Base of a robot car, 2,000 a year, indoors. Datum: ground midway between the axles, x forward, z up, mm. Body width 122.

- Front gearmotors, fitted from inside: 6 shaft and 12 boss at x 80, z 40; 37 gearbox and six M3 on a 31 circle, centred 7 higher. Each wheel, at y ±87.5, may push up 100 N.
- Deck: rests at z 67, M3 at x −47 and 46, y ±51.
- Rear-axle brackets: M3 at x −45, y ±7 and ±40; x −115, y ±7; 83 N each. Their screws also hold a 1.9 doubler under the floor, x −120.5 to −40, which follows the tongue's edge and shares its load. The rocking axle leaves half-widths of 14 at x −102, 19 at x −80, and stops on y ±40, x −58.
- Tail cover: x −120.5, M3 at y ±19, z 33.2.
- Battery 55 × 68, from below at x 3, leads left; tray at z 26, M3 at x −34 and 40, y ±30.
- Switch 12 right, socket 8 left: x 30, z 52.

Everything hangs on this piece, so I make it one folded tub of 1.9 mm 5052: a floor, two walls, four ledges for the deck, two front posts and two tail lugs. Laser and brake suit 2,000 a year without tooling.

The gearbox reaches down into the corner between floor and wall, so the bend is interrupted from x 69 to 91. A 6.5 mm slot runs up from each shaft hole to the wall's top. The motor comes down with its shaft in the slot and its boss inside the wall, then moves out into its hole.

Behind the walls the floor narrows to a tongue, 37 mm wide under the rear motors and 27 mm where the axle's rear plate passes. It widens to 80 mm at the root, where the axle lands at its stops. The rear bracket's holes are slots 1.2 mm longer than wide, which take up bending tolerance.

The battery opening is 60 × 72 mm, with a bay on the left for leads and plug. Deck, tray and tail holes are 4.2 mm, for clinch nuts. The two tail holes begin only 1.3 mm above the lugs' bend, where folding would draw them oval, so they must be lasered at 3 mm and drilled out to 4.2 mm after folding.

CAD program (FreeCAD, mm):

```python
"""Chassis."""

import math

import FreeCAD as App
import Part
from FreeCAD import Vector

FRAME, SKIN, STRIP = 1.9, 1.52, 0.91  # sheet gauges; every bend has an inner radius of one thickness
CLEAR = {2: 2.2, 2.5: 2.8, 3: 3.4, 4: 4.3}  # clearance holes
CLINCH_HOLE = 4.2  # for M2.5 and M3 self-clinching nuts
WASHER = 0.8
SLOT_PLAY = 1.2  # of screw holes that take up the tolerance of bends
WHEEL_R = 40
AXLE_X = 80
SHAFT_D = 6
SHAFT_OFFSET = 7
BOSS_D = 12
MOTOR_PCD = 31
HALF, FLOOR_Z, TUB_TOP, TUB_REAR, TUB_FRONT = 61, 26, 67, -55.5, 103
FLOOR_REAR = TUB_REAR + 2  # floor and deck stand clear of the carrier's screw heads
LEDGE_X, LEDGE_Y, LEDGE_W = (-47, 46), 51, 11
BUTTON_X, BUTTON_Z = 30, 52
CARRIER_L = 43
TONGUE_HALF, TONGUE_WAIST, TONGUE_ROOT = 13.5, 18.5, 40  # half widths: in the rear plate's notch, under the motors, at the floor
TONGUE_EDGE = ((-99, -TONGUE_HALF, 6), (-90, -TONGUE_WAIST, 6), (-78, -TONGUE_WAIST, 6), (-64, -TONGUE_ROOT, 3))
BEARING_FLANGE = 1
PLATE_X = CARRIER_L / 2 + FRAME  # from the axle to a plate's outer face
UPRIGHT_X = PLATE_X + WASHER + BEARING_FLANGE
FOOT_SCREW_X = 35
FOOT_SCREW_Y = 7
TAIL_X = -122
TAIL_SCREW_Y = 19
TAIL_SCREW_Z, LUG_Y = 33.2, (14, 30)
TRAY_X = 3
TRAY_SCREW = (37, 30)
BATTERY = (55, 68, 37)
BATTERY_WAY = (BATTERY[0] + 5, BATTERY[1] + 4)  # leaves 1.5 and 1 a side within its rubber edging
LEAD_BAY = (52, 52.5)
DECK_Z = TUB_TOP + SKIN
WAY_R = 3
UP = (0, 0, 1)
DOWN = (0, 0, -1)
ASTERN = (-1, 0, 0)
LEFT = (0, 1, 0)
RIGHT = (0, -1, 0)
SIDES = (1, -1)


def level(z):
    return App.Placement(Vector(0, 0, z), App.Rotation())


def side(y):
    return App.Placement(Vector(0, y, 0), App.Rotation(Vector(1, 0, 0), 90))


def across(x):
    return App.Placement(Vector(x, 0, 0), App.Rotation(Vector(1, 1, 1), 120))


def seat(at, way):
    """Where a screw's head bears, and the way that it looks."""
    return App.Placement(Vector(*at), App.Rotation(Vector(0, 0, 1), Vector(*way)))


def raised(seats, height):
    return [s * level(height) for s in seats]


BUTTON, CHARGER = seat((BUTTON_X, -HALF, BUTTON_Z), RIGHT), seat((BUTTON_X, HALF, BUTTON_Z), LEFT)
CARRIER_ENDS = [App.Placement(Vector(-AXLE_X, 0, 0), App.Rotation(Vector(0, 0, 1), a)) for a in (0, 180)]  # front and rear ends of the rocking axle's carrier
MOTORS = [App.Placement(Vector(AXLE_X, s * (HALF - FRAME), WHEEL_R),
                        App.Rotation(Vector(-s, 0, 0), Vector(0, 0, 1), Vector(0, s, 0), "ZXY")) for s in SIDES]  # the front pair
MOTOR_HOLES = [level(0) * App.Placement(Vector(MOTOR_PCD / 2 * math.cos(math.radians(a)),
                                               SHAFT_OFFSET + MOTOR_PCD / 2 * math.sin(math.radians(a)), 0), App.Rotation())
               for a in range(0, 360, 60)]
MOTOR_SEATS = raised([motor * hole for motor in MOTORS for hole in MOTOR_HOLES], FRAME)
FOOT_HOLES = [seat((FOOT_SCREW_X, s * FOOT_SCREW_Y, FLOOR_Z - FRAME), DOWN) for s in SIDES]
BULKHEAD_HOLES = [*FOOT_HOLES, *[seat((FOOT_SCREW_X, s * TONGUE_ROOT, FLOOR_Z - FRAME), DOWN) for s in SIDES]]
BULKHEAD_SEATS = [CARRIER_ENDS[0] * hole for hole in BULKHEAD_HOLES]
FOOT_SEATS = [CARRIER_ENDS[1] * hole for hole in FOOT_HOLES]
TAIL_SEATS = [seat((TAIL_X, s * TAIL_SCREW_Y, TAIL_SCREW_Z), ASTERN) for s in SIDES]
TRAY_SEATS = [seat((TRAY_X + a * TRAY_SCREW[0], b * TRAY_SCREW[1], FLOOR_Z - STRIP), DOWN) for a in SIDES for b in SIDES]
DECK_SEATS = [seat((x, s * LEDGE_Y, DECK_Z), UP) for x in LEDGE_X for s in SIDES]


def panel(plane, t, points, radius=1):
    """One flat of a sheet piece, about its middle plane. Corners (u, v) are rounded by radius; (u, v, r) has its own."""
    corners = [Vector(p[0], p[1], -t / 2) for p in points]
    radii = [p[2] if len(p) > 2 else radius for p in points]
    count = len(points)
    rounds = []
    for i, (corner, r) in enumerate(zip(corners, radii)):
        if r == 0:
            rounds.append((corner, None, corner))
            continue
        before = (corners[i - 1] - corner).normalize()
        after = (corners[(i + 1) % count] - corner).normalize()
        half = before.getAngle(after) / 2
        trim = r / math.tan(half)
        middle = corner + (before + after).normalize() * (r / math.sin(half) - r)
        rounds.append((corner + before * trim, middle, corner + after * trim))
    edges = []
    for i, (start, middle, end) in enumerate(rounds):
        if middle is not None:
            edges.append(Part.Arc(start, middle, end).toShape())
        edges.append(Part.LineSegment(end, rounds[(i + 1) % count][0]).toShape())
    flat = Part.Face(Part.Wire(edges)).extrude(Vector(0, 0, t))
    return flat.transformed(plane.toMatrix())


class Bend:
    """The bend between two square flats, given by their middle planes: from abreast of a to abreast of b, hollow toward inside."""

    def __init__(self, first, second, t, a, b, inside):
        normals = []
        for plane in (first, second):
            n = plane.Rotation.multVec(Vector(0, 0, 1))
            normals.append(n * math.copysign(1, (Vector(*inside) - plane.Base).dot(n)))
        n1, n2 = normals
        self.ends = []
        for p in (Vector(*a), Vector(*b)):
            self.ends.append(p + n1 * (1.5 * t - (p - first.Base).dot(n1)) + n2 * (1.5 * t - (p - second.Base).dot(n2)))
        self.section = Part.Face(Part.makePolygon([self.ends[k] - n1 * r for k, r in ((0, t), (1, t), (1, 2 * t), (0, 2 * t), (0, t))]))
        self.way, self.t = n1.cross(n2), t

    def on(self, plane):
        """Its two ends in a flat's outline."""
        return [(p.x, p.y, 0) for p in map(plane.inverse().multVec, self.ends)]

    def let_in(self, plane, edge, ends=(True, True)):
        """Its ends with a relief beside each, out to the flat's edge, which runs at v = edge"""
        (u0, v, _), (u1, _, _) = self.on(plane)
        w, root, r = math.copysign(self.t, u1 - u0), v - math.copysign(1.5, edge - v), 0.4 * self.t
        before = [(u0 - w, edge, 0.5), (u0 - w, root, r), (u0, root, r)] if ends[0] else []
        after = [(u1, root, r), (u1 + w, root, r), (u1 + w, edge, 0.5)] if ends[1] else []
        return [*before, (u0, v, 0), (u1, v, 0), *after]


def form(*bends):
    return [bend.section.revolve(bend.ends[0], bend.way, 90) for bend in bends]


def pierce(seats, d, reach=5):
    """Drills that reach to both sides of their seats."""
    return [Part.makeCylinder(d / 2, 2 * reach, Vector(0, 0, -reach)).transformed(s.toMatrix()) for s in seats]


def slot(seats, d, t):
    """Holes in a level flat, drawn out fore and aft."""
    x, r = SLOT_PLAY / 2, d / 2
    outline = Part.Wire([
        Part.LineSegment(Vector(-x, -r, -t), Vector(x, -r, -t)).toShape(),
        Part.Arc(Vector(x, -r, -t), Vector(x + r, 0, -t), Vector(x, r, -t)).toShape(),
        Part.LineSegment(Vector(x, r, -t), Vector(-x, r, -t)).toShape(),
        Part.Arc(Vector(-x, r, -t), Vector(-x - r, 0, -t), Vector(-x, -r, -t)).toShape(),
    ])
    hole = Part.Face(outline).extrude(Vector(0, 0, 2 * t))
    return [hole.translated(s.Base) for s in seats]


def tab(bend, plane, reach, radius=2):
    """The outline of a plain tab that runs from a bend along u to v = reach."""
    a, b = bend.on(plane)
    return [a, b, (b[0], reach, radius), (a[0], reach, radius)]


def battery_way():
    """The opening in the floor, with the bay at its left end. The shoulder ahead of the bay locates the pack."""
    x, y = (size / 2 for size in BATTERY_WAY)
    bay_x, bay_y = LEAD_BAY[0] - x, LEAD_BAY[1]
    return [(-x, -y), (x, -y), (x, y), (bay_x, y, 1.5), (bay_x, bay_y), (-x, bay_y)]


t, inside = FRAME, (0, 0, BUTTON_Z)
floor, wall, ledge = level(FLOOR_Z + t / 2), side(t / 2 - HALF), level(TUB_TOP - t / 2)
front, tail = across(TUB_FRONT - t / 2), across(TAIL_X + SKIN + t / 2)
sill = Bend(floor, wall, t, (FLOOR_REAR, 0, 0), (AXLE_X - 11, 0, 0), inside)
toe = Bend(floor, wall, t, (AXLE_X + 11, 0, 0), (TUB_FRONT - 2 * t - 1, 0, 0), inside)  # the gap between them clears the gearbox
ledges = [Bend(wall, ledge, t, (x + LEDGE_W / 2, 0, 0), (x - LEDGE_W / 2, 0, 0), inside) for x in reversed(LEDGE_X)]
post = Bend(wall, front, t, (0, 0, FLOOR_Z + 2 * t + 1), (0, 0, TUB_TOP - 1), inside)
lug = Bend(floor, tail, t, *[(0, -y, 0) for y in LUG_Y], inside)
neck, (lug_in, lug_out) = -AXLE_X - UPRIGHT_X - 1, lug.on(floor)
(gap_a, gap_b), (post_low, post_high) = (sill.on(floor)[1], toe.on(floor)[0]), post.on(wall)

pieces = [
    panel(floor, t, [(TAIL_X + 3, 0, 0), (TAIL_X + 3, lug_in[1] + t), (lug_in[0] + 1.5, lug_in[1] + t, 0.7), (lug_in[0] + 1.5, lug_in[1], 0.7), lug_in, lug_out,
                     (neck, lug_out[1], 2), (neck, -TONGUE_HALF, 2), *TONGUE_EDGE, (FLOOR_REAR, -TONGUE_ROOT, 2),
                     *sill.on(floor), (gap_a[0], gap_a[1] + 3), (gap_b[0], gap_b[1] + 3), *toe.on(floor), (toe.on(floor)[1][0], 0, 0)]),
    panel(wall, t, [*sill.on(wall), *toe.on(wall), (toe.on(wall)[1][0], post_low[1], 0), post_low, post_high, (post_high[0] - 4, post_high[1], 0), (post_high[0] - 5, TUB_TOP, 0),
                    *ledges[0].let_in(wall, TUB_TOP), *ledges[1].let_in(wall, TUB_TOP, (True, False)), (ledges[1].on(wall)[1][0], TUB_TOP - 2 * t - 1.5, 0.7),
                    (TUB_REAR, TUB_TOP - 2 * t - 1.5), (TUB_REAR, FLOOR_Z + 2 * t, 0.5)]),
]
for bend in ledges:
    pieces.append(panel(ledge, t, tab(bend, ledge, 4.6 - LEDGE_Y)))
low, high = post.on(front)
pieces.append(panel(front, t, [low, high, (14 - HALF, high[1], 2), (14 - HALF, FLOOR_Z), (low[0] + 2, FLOOR_Z), (low[0] + 2, low[1], 0.7)]))
pieces.append(panel(tail, t, tab(lug, tail, TAIL_SCREW_Z + 5)))
pieces += form(sill, toe, *ledges, post, lug)
half = pieces[0].multiFuse(pieces[1:]).removeSplitter()
chassis = half.fuse(half.mirror(Vector(0, 0, 0), Vector(0, 1, 0))).removeSplitter()

# the battery goes in from below
way = panel(App.Placement(Vector(TRAY_X, 0, FLOOR_Z + t / 2), App.Rotation()), 3 * t, battery_way(), WAY_R)
chassis = chassis.cut(way)
chassis = chassis.cut(pierce(MOTORS, BOSS_D + 0.3))
# the front motors' shafts drop down this slot
shaft_way = Part.makeBox(SHAFT_D + 0.5, 2 * HALF + 2, TUB_TOP, Vector(AXLE_X - (SHAFT_D + 0.5) / 2, -HALF - 1, WHEEL_R))
chassis = chassis.cut(shaft_way)
chassis = chassis.cut([
    *pierce([*MOTOR_SEATS, *raised(BULKHEAD_SEATS, -t)], CLEAR[3], 2.5),
    *slot(raised(FOOT_SEATS, -t), CLEAR[3], 2 * t),
    *pierce([*DECK_SEATS, *TRAY_SEATS], CLINCH_HOLE),
    *pierce(TAIL_SEATS, CLINCH_HOLE, SKIN + t + 0.1),
    *pierce([BUTTON], 12.2),
    *pierce([CHARGER], 8.2),
])

result = chassis.removeSplitter()
Part.show(result)
```
